This piece is the floor of a 500 W arc-lamp house. Datum: lamp axis and top face; x right, y rear.

- Below: a plinth, x ±105, y −27 to 52, 34 high. M6 screws go down through it at x = ±88, y = −5 and 37.
- Above: the housing, x ±70, y −68 to 102, with M4 threads in its lower end at x = ±66, y = −64 and 98. Inside it a steel baffle, x −57 to 45, y 35 to 94, hangs 22 above the floor: a roof over the air inlet, which keeps UV light and splinters in.
- A heat sink, 52 x 50 x 18, centred at y = 5, catches infrared. It may stand 6 proud and has M3 threads at y = −10 and 20.
- Two 4 mm pipes rise at x = 54, y = 42 and 73. An M5 valve in the rear edge feeds them air.
- An exhaust duct's foot covers x 106 to 205, y −68 to 70, with M5 screws at x = 125 and 185, y = 59. A lead passes at x = 128, y = 20.

The exhaust draws 43 m³/h, which must enter from below. 50 a year.

I mill it from 6061 plate, 320 x 178 x 20 mm, and anodise it. It reaches right to x = 205 to carry the duct, and overhangs the plinth at front and rear. There the housing's four screws can be driven from below.

The heat sink sits in a pocket 12 mm deep. The 8 mm floor is shared equally between its screws' heads and the metal they clamp.

Cooling air comes in behind the plinth, through a window of 95 x 33 mm that lies wholly under the baffle. Even if all 43 m³/h went that way, it would pass at under 4 m/s.

The pipes need no hoses inside the hot house. One 2.8 mm passage, gun-drilled 71 mm deep from the valve's thread, runs under both. Each pipe is glued into a seat 8 mm deep, and a 2.5 mm hole joins it to the passage.

The M6 heads are sunk 8 mm, so the top stays flat.

The model, in CadQuery:

```python
"""Lamp base.

Places are in the machine's coordinates: the lamp's axis is at x = 0, y = 655, and the top face at z = 1672.
The finished piece has its origin in the middle of its underside, 45 right of the lamp's axis, 21 behind it and 20 below the top face.
"""

import cadquery as cq

PITCH = {5: 0.8}
CLEARANCE = {3: 3.4, 4: 4.5, 5: 5.5, 6: 6.6}
CAP_HEAD = {3: 5.5, 6: 10}  # across

LAMP_BASE = (320, 178, 20)
ORIGIN = (45, 676, 1652)
BOTTOM = ORIGIN[2]
TOP = BOTTOM + LAMP_BASE[2]
BACK_FACE = ORIGIN[1] + LAMP_BASE[1] / 2

LAMP_BASE_SCREWS = [(x, y) for x in (-88, 88) for y in (650, 692)]
LAMP_HOUSE_HOLES = [(x, y) for x in (-66, 66) for y in (591, 753)]
HEAT_SINK = (52, 50)
HEAT_SINK_AT = (0, 660, 1660)
HEAT_SINK_SCREWS = [(0, 645), (0, 675)]
SMALL_PORT = (5, PITCH[5], 3.5)
COOLING_PORT, FLOW_LEAD_AT = (54, BACK_FACE, 1660), (128, 675)
PIPE_SEAT = (4.1, 8)
PIPE_FEET = {"Anode pipe": (54, 728), "Cathode pipe": (54, 697)}
DUCT_SCREWS = [(125, 714), (185, 714)]
DUCT_THREAD = 10 - 3 + 2 * PITCH[5]
DRILLING_D = 2.8

top = cq.Workplane("XY", origin=(0, 0, TOP))
bottom = cq.Workplane("XY", origin=(0, 0, BOTTOM))
back = cq.Workplane(cq.Plane(origin=COOLING_PORT, xDir=(1, 0, 0), normal=(0, 1, 0)))

heat_sink_pocket = (
    cq.Workplane("XY", origin=HEAT_SINK_AT)
    .box(HEAT_SINK[0] + 8, HEAT_SINK[1] + 8, TOP - HEAT_SINK_AT[2], centered=(True, True, False))
    .edges("|Z")
    .fillet(5)
)

# cooling air comes in
air_inlet = (
    cq.Workplane("XY", origin=(-55, 712, BOTTOM))
    .box(95, 33, LAMP_BASE[2], centered=False)
    .edges("|Z")
    .fillet(8)
)

d, pitch, length = SMALL_PORT

part = (
    cq.Workplane("XY", origin=ORIGIN)
    .box(*LAMP_BASE, centered=(True, True, False))
    .edges("|Z")
    .fillet(3)
    .cut(heat_sink_pocket)
    .cut(air_inlet)
    # tapped port and the drilling that feeds both pipes
    .copyWorkplane(back)
    .pushPoints([(0, 0)])
    .cboreHole(d - pitch, d, length + 2 * pitch, depth=length + 4 * pitch)
    .pushPoints([(0, 0)])
    .hole(DRILLING_D, BACK_FACE - PIPE_FEET["Cathode pipe"][1] + 3)
    .copyWorkplane(top)
    .pushPoints(list(PIPE_FEET.values()))
    .cboreHole(2.5, PIPE_SEAT[0], PIPE_SEAT[1], depth=PIPE_SEAT[1] + 6.5)
    .pushPoints([FLOW_LEAD_AT])
    .hole(CLEARANCE[5])
    # clearance holes and counterbores
    .pushPoints(LAMP_BASE_SCREWS)
    .cboreHole(CLEARANCE[6], CAP_HEAD[6] + 1, 8)
    .pushPoints(LAMP_HOUSE_HOLES)
    .hole(CLEARANCE[4])
    .pushPoints(HEAT_SINK_SCREWS)
    .hole(CLEARANCE[3])
    # the thread runs two pitches past the tip and the drill two further
    .pushPoints(DUCT_SCREWS)
    .cboreHole(5 - PITCH[5], 5, DUCT_THREAD, depth=DUCT_THREAD + 2 * PITCH[5])
    # the heat sink's screw heads sit in the underside
    .copyWorkplane(bottom)
    .pushPoints(HEAT_SINK_SCREWS)
    .circle((CAP_HEAD[3] + 1) / 2)
    .cutBlind(4)
)

# the origin moves to the middle of the underside
result = part.translate((-ORIGIN[0], -ORIGIN[1], -ORIGIN[2]))
```
